I need the piece that ties a servo motor's stator stack to the castings at its two ends. There are four in each motor, so 40,000 a year.

Take the stack's front face as zero. The stack is 130 mm long, give or take 0.25 mm, and built of 0.5 mm steel sheets. Each corner has a 10.1 mm hole, open to the outside through a 4 mm slit. At each end lies a 4 mm plate with a hole of at least 10.1 mm, and the casting seats on the plate's outer face, so nothing may stand above it. An M6 screw comes in along the hole's axis from each end. The front one's tip reaches 7 mm into the stack, the rear one's 5.3 mm. Count on 6 kN of pull from each screw. The sheets must not shift on your piece under 64 N·m of motor torque.

This is a round bar in tension that must also weld to the sheets, so mild steel S235 suits it. It is sawn from 10 mm bright bar, which slides into the 10.1 mm holes as bought. A laser seam along the slit then joins it to every sheet.

The length is 137 mm. That puts each end 3.5 mm into its plate and 0.5 mm below the face where the casting seats, more than the stack's 0.25 mm error.

Both ends are tapped M6, 14 mm deep. The front screw engages 10.5 mm and the rear one 8.8 mm, and neither reaches the end of its thread. Round the thread, 50 mm² of steel is left, so 6 kN gives 119 MPa, about half of yield. The holes are drilled and tapped in a jig after welding, so their places come from the jig and not from bars that the heat has moved. The ends have 0.3 mm chamfers for entry.

CAD program (CadQuery, mm):

```python
"""Stator bar. z = 0 is its front end, 3.5 mm in front of the stack's front face, and z points to the rear."""

import math
import cadquery as cq

SHEET_T, SHEETS = 0.5, 260  # the stack is gauged under the press, and sheets are added or left out until it is within 0.25 of its length
STACK_L = SHEET_T * SHEETS
BAR_D = 10
BAR_OUT = 3.5
BAR_THREAD_L = 14
TAP_DRILL = {2: 1.6, 2.5: 2.05, 3: 2.5, 4: 3.3, 6: 5, 8: 6.8}


def tan(degrees):
    return math.tan(math.radians(degrees))


def tapped(d, depth):
    """A blind tapped hole from z = 0 downward: the thread at its major diameter, then the drill's run-out and point."""
    core, drilled = TAP_DRILL[d] / 2, depth + 2 * (d - TAP_DRILL[d])
    return (
        cq.Workplane("XZ")
        .polyline([(0, 0), (d / 2, 0), (d / 2, -depth), (core, -depth), (core, -drilled), (0, -drilled - core * tan(20))])
        .close()
        .revolve(360, (0, 0, 0), (0, 1, 0))
    )


BAR_L = STACK_L + 2 * BAR_OUT

hole = tapped(6, BAR_THREAD_L)

result = (
    cq.Workplane("XY")
    .circle(BAR_D / 2)
    .extrude(BAR_L)
    .edges("%CIRCLE")
    .chamfer(0.3)
    .cut(hole.translate((0, 0, BAR_L)))
    .cut(hole.rotate((0, 0, 0), (1, 0, 0), 180))
)
```
